- Covers the back of a heated process chamber in a cabinet, keeps hands out and lets warm air escape. The heaters behind it total 665 W, and part of that leaves with the process gas.
- Two positions in each cabinet take the same cover; 80 a year.
- Datum: the cabinet's middle and the cover's lower edge. M5 threads in the frame lie at x = ±225, 42 and 493 up.
- The sides stand 480 apart; the next cover starts 535 up.
- The nearest turning part is more than 70 behind the cover.
- Air moves by its own warmth, without a fan at this level.

Warm air needs a way in low down and a way out high up, so the cover has two groups of slots near the bottom and two near the top, centred 100 and 435 mm up. Each group has four slots of 120 x 6.5 mm at a pitch of 12. Together the 16 slots open about 120 cm². A fingertip can enter 6.5 mm, but for such a slot ISO 13857 asks only 20 mm of distance, and the turning parts lie more than 70 mm behind.

I rout it from 10 mm polypropylene, 478 x 533 mm, which leaves 1 mm at each side and 2 mm between one cover and the next. The slots cost only router time, with no tool to pay for. The M5 heads sit on washers, 10 mm wide and 1 mm thick, in counterbores 12 mm wide and 6.5 mm deep.

The cover needs this room to grow. Polypropylene grows about 0.15 mm per metre and kelvin, so 20 K of warmth add 1.4 mm to the width and 1.6 mm to the height, where 1 mm in all would close; the 2 mm stay open. Between the screws they add 1.4 mm, where 5.5 mm holes would give 0.5 mm, and the cover would jam and bow. The 7 mm holes give 2 mm, and the counterbores let the washers slide as far. The fitter centres the cover in its place and tightens the screws only lightly, so that it can slide; a drop of medium-strength threadlocker on each thread keeps them from shaking loose.

The lower edge gives up 0.5 mm like the others, so the lower holes lie 41.5 mm above it; the program counts heights from the untrimmed edge, and the holes stay in line with the threads.

CAD program (FreeCAD, mm):

```python
"""Rear cover."""

import math
import FreeCAD as App
import Part
from FreeCAD import Vector


def cos(angle):
    return math.cos(math.radians(angle))


def paired(*points):
    """Each point on the left and on the right."""
    return [(side * x, y) for x, y in points for side in SIDES]


SIDES = (-1, 1)
SCREW_HOLE = 7  # for M5, with room for the cover to grow
SINK_D, SINK = 12, 6.5  # counterbore for M5 on a washer 10 x 1, which slides in it
WIDTH = 500
SKIRT_Z = 55  # lower edge of the skins
BASE_H, CHAMBER_H, CONTROL_H = 515, 530, 225
TILT = 10  # the chamber fronts lean back, and the spin axes fall to the rear
SKIN = 10
SEAM = 1
TRIM = 0.5  # off every edge, for growth in the warmth
KNEE_Z = SKIRT_Z + BASE_H
STEP_Z = CHAMBER_H * cos(TILT)
BROW_Z = KNEE_Z + 2 * STEP_Z
HEIGHT = BROW_Z + CONTROL_H
INNER_X = WIDTH / 2 - SKIN
INNER_Z = HEIGHT - SKIN
REAR_SEAMS = (SKIRT_Z, 548, 1083, 1618, INNER_Z)
REAR_SCREW_IN = 42
VENT_W = 6.5
TUBE = 30
POST_X = INNER_X - TUBE / 2


def drill(shape, places, d, depth):
    down = Vector(0, 0, -1)
    return shape.cut([Part.makeCylinder(d / 2, depth, p, down) for p in places])


def sink_m5(shape, places, depth):
    shape = drill(shape, places, SCREW_HOLE, depth)
    return drill(shape, places, SINK_D, SINK)


def rear_screws(n):
    return REAR_SEAMS[n] + REAR_SCREW_IN, REAR_SEAMS[n + 1] - REAR_SCREW_IN


def on_rear(n, *points):
    """The places of the cabinet's (x, z) on rear panel n."""
    return [Vector(-x, z - REAR_SEAMS[n], SKIN) for x, z in points]


def rear_blank(n):
    width = 2 * INNER_X - SEAM - 2 * TRIM
    height = REAR_SEAMS[n + 1] - REAR_SEAMS[n] - SEAM - 2 * TRIM
    blank = Part.makeBox(width, height, SKIN, Vector(-width / 2, TRIM, 0))
    return sink_m5(blank, on_rear(n, *paired(*[(POST_X, z) for z in rear_screws(n)])), SKIN)


def slot(center, length, width):
    r = width / 2
    x = length / 2 - r
    a, b = center + Vector(-x, -r, 0), center + Vector(x, -r, 0)
    c, d = center + Vector(x, r, 0), center + Vector(-x, r, 0)
    wire = Part.Wire([
        Part.LineSegment(a, b).toShape(),
        Part.Arc(b, center + Vector(x + r, 0, 0), c).toShape(),
        Part.LineSegment(c, d).toShape(),
        Part.Arc(d, center + Vector(-x - r, 0, 0), a).toShape(),
    ])
    return Part.Face(wire)


def vents(shape, places, length, rows):
    slots = []
    for place in places:
        for row in range(rows):
            center = place + Vector(0, 12 * (row - (rows - 1) / 2), 0)
            slots.append(slot(center, length, VENT_W).extrude(Vector(0, 0, -SKIN)))
    return shape.cut(slots)


cover = rear_blank(1)
cover = vents(cover, on_rear(1, *paired((80, REAR_SEAMS[1] + 100), (80, REAR_SEAMS[2] - 100))), 120, 4)

result = cover
Part.show(result)
```
